This part links the last two joints of a robot arm that carries 6 kg. It tilts in a fork, ±130° from the tool pointing straight ahead, and holds the drive that turns the tool.

Origin: where the tilt axis (y) meets the tool axis (z, tool downward).
- Fork: 90 mm between cheeks; its root is 100 mm behind the tilt axis.
- Tilt reducer's output at y = −33: 54 mm across, eight M4 threads on a 32 mm circle.
- Opposite bearing: 52 mm outside, 7 wide, outer face at y = 43. Behind it, from y = 31 to 36, a glued cable cup, 49.7 mm across.
- Tool reducer: flange against z = −81, spigot 60 × 21 mm, twelve M3 screws on a 72 mm circle.
- Its motor, 40 mm square, reaches z = 45. Plugs on one side stand 28 mm from the axis and are 13 mm wide.
- A lid with M4 screws on 73 × 50 mm gives access from above.
- Spring pins, 4 × 12 mm and half in each piece, clock both reducers: one in the tilt output's face at x = 18.9, z = −7.8, one in the tool reducer's flange at x = 0, y = 36, each midway between two screws.
- Zero mark: with the tool straight ahead, a 5 mm gauge pin passes a notch in the cheek on the bearing's side, 55.5 mm ahead of the tilt axis, and enters the body.
- Peak torque: 44 N m tilting, 34 N m at the tool.

300 a year; dust and oil mist.

The body is a hollow box round a motor, with bearing places on three sides. Sand casting in aluminium A356, ordered in temper T6, forms the cavity with a core and keeps the swinging mass low.

The box is 86 mm by about 65 mm outside. Its room of 66 × 54 mm takes the motor, its plugs and the leads. Its top at z = 63 leaves 18 mm over the motor.

The drive enters through the nose. The 60 mm bore that seats the reducer also passes the motor with its plugs on, whose corners reach 28.7 mm from the axis.

Round hubs end at y = ±43, 2 mm clear of each cheek. The near one has a 54 mm seat and an 8 mm wall, through which the eight screws are driven from inside. At 44 N m they must hold 44 / 0.016 = 2.75 kN by friction. Eight at about 4 kN preload and 0.15 give 4.8 kN.

The far hub holds the bearing and the cup. Milling from four sides finishes the seats.

The model, in build123d:

```python
"""Wrist body."""

import math
from functools import cache
from typing import NamedTuple
from build123d import *

DRAFT = 1.5
STOCK = 3  # on cast faces that are machined
MARK_WIDTH, MARK_DEEP, MARK_LONG = 5, 3, 6  # the tilt's zero mark: width and depth of the notch in the fork's rim, and depth of the hole here that takes the same 5 mm gauge pin
LINK_PIN = (6, 20)
WRIST_PIN = (4, 12)
FORK_R = 56
BODY_HALF, BODY_TOP, BODY_NOSE, BODY_BOX, BODY_HUB_R = 43, 63, -81, (86, 64), 42
BODY_ROOM, BODY_WALL_Y, LID_SCREWS = (66, 54), 25, (73, 50)


class Reducer(NamedTuple):
    """A reducer's catalogue sizes. z runs from the case's mounting face to the output's face."""

    name: str
    ratio: float
    pilot: tuple  # diameter, length
    flange: tuple  # diameter, thickness
    body: tuple  # diameter, end
    output: tuple  # diameter, face
    case_ring: tuple  # circle, count, thread
    output_ring: tuple  # circle, count, thread, depth
    input: tuple  # diameter, rear end, front end, bore
    back: float  # thickness of the case's rear wall
    grams: tuple  # case, output, input


R1 = Reducer("hollow cycloidal reducer RV-C type size 50, ratio 32.54, 490 N m, with angular-contact main bearings", 32.54, (188, 16), (222, 22), (186, 44), (150, 50), (206, 8, 10), (120, 12, 10, 18), (64, -17, 20, 52), 0, (6200, 7500, 750))
R2 = Reducer("cycloidal reducer RV-N type size 60, ratio 161, 600 N m, with angular-contact main bearings", 161, (150, 20), (183, 24), (150, 44), (126, 50), (168, 16, 8), (96, 12, 10, 20), (35, -52, 28, 19), 0, (3600, 4900, 400))
R3 = Reducer("cycloidal reducer RV-N type size 25, ratio 164.07, 245 N m, with angular-contact main bearings", 164.07, (104, 18), (133, 20), (108, 38), (90, 44), (120, 16, 6), (68, 12, 8, 17), (30, -32.5, 24, 19), 0, (1600, 2000, 200))
R4 = Reducer("hollow strain wave reducer size 25, ratio 50, with crossed-roller bearing", 50, (90, 10), (110, 24), (110, 24), (85, 40), (100, 12, 4), (72, 12, 4, 12), (38, -26, 24, 29), 5, (950, 980, 170))
R5 = Reducer("strain wave reducer size 17, ratio 50, with input shaft and crossed-roller bearing", 50, (80, 6), (62, 9), (62, 9), (54, 21), (71, 12, 3), (32, 8, 4, 9.5), (20, -1.5, 8, 0), 4, (240, 330, 36))
R6 = Reducer("strain wave reducer size 17, ratio 50, with motor flange, crossed-roller bearing, and a zero notch and pin hole in its case", 50, (60, 21), (80, 15), (64, 27), (50, 22), (72, 12, 3), (36, 8, 3, 9.5), (18, -18, 8, 8), 11, (420, 240, 40))
PRESS = 0.015  # the seat that holds a bearing is so much tighter than its ring
OUTPUT_PINS = {R1: (60, 15, LINK_PIN), R2: (48, 15, LINK_PIN), R3: (39, 15, LINK_PIN), R4: (36, 15, WRIST_PIN), R5: (20.5, 22.5, WRIST_PIN), R6: (19, 180, WRIST_PIN)}  # radius, angle, size
J5_SEAT = -54
J5_BEARING = (40, 52, 7)
J5_SLEEVE_SEAT = (50, 31)
X, Y, Z = Vector(1, 0, 0), Vector(0, 1, 0), Vector(0, 0, 1)
SLOPE = math.tan(math.radians(DRAFT))


def tan(angle):
    return math.tan(math.radians(angle))


def polar(r, angle):
    return r * math.cos(math.radians(angle)), r * math.sin(math.radians(angle))


def side(y, x=0, z=0):
    """The plane across the robot at y, drawn in x and z; it faces the near side."""
    return Plane(origin=(x, y, z), x_dir=X, z_dir=-Y)


def station(x):
    """The plane across the arm at x, drawn in y and z."""
    return Plane.YZ.offset(x)


def drafted(sketch, way, taper=DRAFT, mode=Mode.ADD):
    """Extrudes an outline along a vector, narrowing by the draft."""
    rim = sketch.faces()[0].outer_wire()
    end = rim.offset_2d(-way.length * tan(taper), Kind.INTERSECTION).moved(Location(way))
    return add(Solid.make_loft([rim, end], ruled=True), mode=mode)


def turned(profile, place=Plane.XY, mode=Mode.ADD):
    """Revolves (radius, height) points about the z axis of a plane."""
    outline = Face(Wire.make_polygon([place.from_local_coords((r, 0, z)) for r, z in profile]))
    return revolve(outline, Axis(place.origin, place.z_dir), mode=mode)


def along_y(x=0, z=0):
    """A plane whose z axis is a cross axis of the robot: heights on it are y."""
    return Plane(origin=(x, 0, z), x_dir=Z, z_dir=Y)


def rod(r, start, end, place=Plane.XY, mode=Mode.ADD, taper=0):
    """A round bar between two heights of a plane; it narrows toward its end by the taper."""
    return turned([(0, start), (r, start), (r - abs(end - start) * tan(taper), end), (0, end)], place, mode)


def ridged(r, start, ridge, place):
    """A round bar whose end falls away from a ridge, for draft; the mould parts across the plane's x axis."""
    wide, eaves = r + 5, ridge - math.copysign((r + 5) * SLOPE, ridge - start)
    with BuildPart(mode=Mode.PRIVATE) as bar:
        rod(r, start, 2 * ridge - start, place)
        gable = Face(Wire.make_polygon([place.from_local_coords((x, 0, z)) for x, z in ((-wide, start), (wide, start), (wide, eaves), (0, ridge), (-wide, eaves))]))
        extrude(gable, amount=wide, both=True, mode=Mode.INTERSECT)
    return add(bar.part)


@cache
def body_outside():
    with BuildPart() as part:
        with BuildSketch(station(0)) as box:
            with Locations((0, -30)):
                Rectangle(BODY_BOX[1] + 1.5, BODY_TOP + STOCK + 30, align=(Align.CENTER, Align.MIN))
        for way in (X, -X):
            extrude(box.sketch, amount=BODY_BOX[0] / 2, dir=way, taper=1.2)
        fillet([e for e in part.edges() if e.length > 80 and abs(e.center().X) > 40], 7)
        for out in (-1, 1):
            ridged(BODY_HUB_R, 0, BODY_HALF + STOCK, Plane((0, 0, 0), X, Y * out))
        turned([(0, -60), (BODY_HALF - 0.5, -60), (BODY_HALF - 0.5, -28), (30, -16), (0, -16)])
        ridged(BODY_HALF - 0.5, -60, BODY_NOSE - STOCK, Plane.XY)
    return part.part


PITCH = {3: 0.5, 4: 0.7, 5: 0.8, 6: 1, 8: 1.25, 10: 1.5, 12: 1.75}
CLEAR = {3: 3.4, 4: 4.5, 5: 5.5, 6: 6.6, 8: 9, 10: 11}
POINT = tan(20) / 2


def ring(centre, axis, pcd, count, start=0):
    """Evenly spaced places on a circle; the angle counts from x, or from y about the x axis, and rises toward z, or toward y about the z axis."""
    a, b = (Y, Z) if abs(axis.X) else (X, Z) if abs(axis.Y) else (X, Y)
    return [Vector(centre) + a * u + b * v for u, v in (polar(pcd / 2, start + 360 * k / count) for k in range(count))]


def places(at):
    return [Vector(p) for p in at] if isinstance(at, list) else [Vector(at)]


def plug(profile, at, up):
    """The turned shape of a hole, at each of its places."""
    shape = Solid.revolve(Face(Wire.make_polygon([(r, 0, z) for r, z in profile])), 360, Axis.Z)
    return [Plane(p, z_dir=up) * shape for p in places(at)]


class Faced(NamedTuple):
    """A flat that runs out at both ends of its length, which lies along the side or across it."""

    name: str
    at: tuple
    length: float
    width: float
    over: float = STOCK + 2
    across: bool = False

    def shapes(self, side):
        place = Plane(self.at, side.along, side.up).location * Rot(0, 0, 90 * self.across)
        return [Solid.make_box(self.length, self.width, self.over).moved(place * Pos(-self.length / 2, -self.width / 2))]


class Bored(NamedTuple):
    """A round seat or face. cored: the bore that is there already; keep: a spigot that stands in it; lead: its chamfer."""

    name: str
    at: object
    d: float
    depth: float = 0
    cored: float = 0
    over: float = 0
    fit: bool = False
    lead: float = 0
    keep: float = 0

    def shapes(self, side):
        r, k, top = self.d / 2, self.keep / 2, self.over + 0.01
        mouth = [(r, -self.lead), (r + self.lead + top, top)] if self.lead else [(r, top)]
        return plug([(k, -self.depth), (r, -self.depth), *mouth, (k, top)], self.at, side.up)


class Drilled(NamedTuple):
    name: str
    at: object
    d: float
    depth: float
    over: float = 0.5
    reamed: bool = False

    def shapes(self, side):
        r, pilot = self.d / 2, (self.d - 0.2) / 2
        end = [(0, -self.depth - 1.5 - 2 * pilot * side.point), (pilot, -self.depth - 1.5), (pilot, -self.depth)] if self.reamed else [(0, -self.depth - self.d * side.point)]
        return plug([*end, (r, -self.depth), (r, self.over), (0, self.over)], self.at, side.up)


class Tapped(NamedTuple):
    name: str
    at: object
    d: float
    depth: float
    over: float = 0.5
    pitch: float = 0

    @property
    def lead(self):
        return self.pitch or PITCH[self.d]

    @property
    def core(self):
        return round((self.d - self.lead) * 10 + 0.01) / 10

    @property
    def drilled(self):
        return self.depth + 2.5 * self.lead

    def shapes(self, side):
        r, core = self.d / 2, self.core / 2
        return plug([(0, -self.drilled - self.core * side.point), (core, -self.drilled), (core, -self.depth), (r, -self.depth), (r, self.over), (0, self.over)], self.at, side.up)


class Side(NamedTuple):
    name: str
    up: Vector
    along: Vector
    features: list
    point = POINT


def machine(sides):
    """Cuts the features of each side from the part that is being built."""
    for one in sides:
        add([shape for feature in one.features for shape in feature.shapes(one)], mode=Mode.SUBTRACT)


def grid(centre, a, b):
    """The four corners of a rectangle with the sides a and b."""
    return [Vector(centre) + a * i / 2 + b * j / 2 for i, j in ((-1, -1), (1, -1), (1, 1), (-1, 1))]


def shifted(points, way):
    return [Vector(p) + way for p in points]


def pin_hole(at, size, name="the pin that clocks"):
    return Drilled(name, at, size[0], size[1] / 2 + 1)


def output_pin(unit, centre, up, toward=X):
    """Where the pin stands in a reducer's output face, which lies about centre and looks along up."""
    return Plane(Vector(centre), toward, up).from_local_coords(polar(*OUTPUT_PINS[unit][:2]))


J5_OUTPUT = J5_SEAT + R5.output[1]
J5_OUTPUT_SCREWS = ring(Y * -BODY_WALL_Y, Y, *R5.output_ring[:2])
J6_CASE_SCREWS, J6_CASE_PIN = ring(Z * BODY_NOSE, Z, *R6.case_ring[:2], 15), Vector(0, R6.case_ring[0] / 2, BODY_NOSE)
LID_HOLES = grid(Z * BODY_TOP, X * LID_SCREWS[0], Y * LID_SCREWS[1])


@cache
def body_core():
    with BuildPart() as core:
        with BuildSketch(Plane.XY.offset(-52)):
            RectangleRounded(BODY_ROOM[0], BODY_ROOM[1], 13)
        extrude(amount=BODY_TOP + 52 + 6)
        rod(26, -BODY_ROOM[1] / 2 - 1, -BODY_WALL_Y + 2, along_y(), Mode.SUBTRACT)
        turned([(0, BODY_NOSE - 31), (R6.pilot[0] / 2 - 2.5, BODY_NOSE - 30), (R6.pilot[0] / 2 - 2.5, -48), (0, -48)])
        turned([(0, 20), (21, 20), (21, BODY_HALF + 28), (0, BODY_HALF + 29)], along_y())
        with BuildPart():
            with BuildSketch(station(0), mode=Mode.PRIVATE) as print_:
                with Locations((0, BODY_TOP)):
                    Rectangle(BODY_BOX[1] + 12, 32, align=(Align.CENTER, Align.MIN))
            for way in (X, -X):
                drafted(print_.sketch, way * (BODY_BOX[0] / 2 + 4))
            split(bisect_by=Plane.XY.offset(BODY_TOP + 1.8))
    return core.part


BODY_SIDES = [
    Side("top", Z, X, [Faced("the lid's seat", Z * BODY_TOP, 90, 70, 3), Tapped("lid screws", LID_HOLES, 4, 10)]),
    Side("nose", -Z, X, [
        Faced("the nose", Z * BODY_NOSE, 90, 90, 4),
        Bored("the J6 reducer's seat", Z * BODY_NOSE, R6.pilot[0], 34, R6.pilot[0] - 6, fit=True, lead=0.5),
        Tapped("J6 case screws", J6_CASE_SCREWS, 3, 11),
        pin_hole(J6_CASE_PIN, WRIST_PIN, "the pin that clocks the J6 case"),
    ]),
    Side("far side", Y, X, [
        Faced("the far hub", Y * BODY_HALF, 88, 88, 4),
        Bored("the bearing's seat", Y * BODY_HALF, J5_BEARING[1] - PRESS, J5_BEARING[2], 40, fit=True, lead=0.5),
        Bored("the sleeve's seat", Y * (BODY_HALF - J5_BEARING[2]), J5_SLEEVE_SEAT[0], BODY_HALF - J5_BEARING[2] - BODY_WALL_Y, 40),
        Drilled("the J5 zero mark", (0, BODY_HALF, MARK_DEEP - MARK_WIDTH / 2 - FORK_R), MARK_WIDTH, MARK_LONG),
        Bored("the seat of the J5 output screws", Y * -BODY_WALL_Y, 46, over=3),
    ]),
    Side("near side", -Y, X, [
        Faced("the near hub", Y * -BODY_HALF, 88, 88, 4),
        Bored("the J5 output's seat", Y * -BODY_HALF, R5.output[0], BODY_HALF + J5_OUTPUT, fit=True, lead=0.5),
        Drilled("J5 output screws", shifted(J5_OUTPUT_SCREWS, Y * (J5_OUTPUT + BODY_WALL_Y)), CLEAR[4], 9),
        Drilled("the pin that clocks", output_pin(R5, Y * J5_OUTPUT, Y), WRIST_PIN[0], 9),
    ]),
]

with BuildPart() as part:
    add(body_outside())
    add(body_core(), mode=Mode.SUBTRACT)
    machine(BODY_SIDES)

result = part.part
```
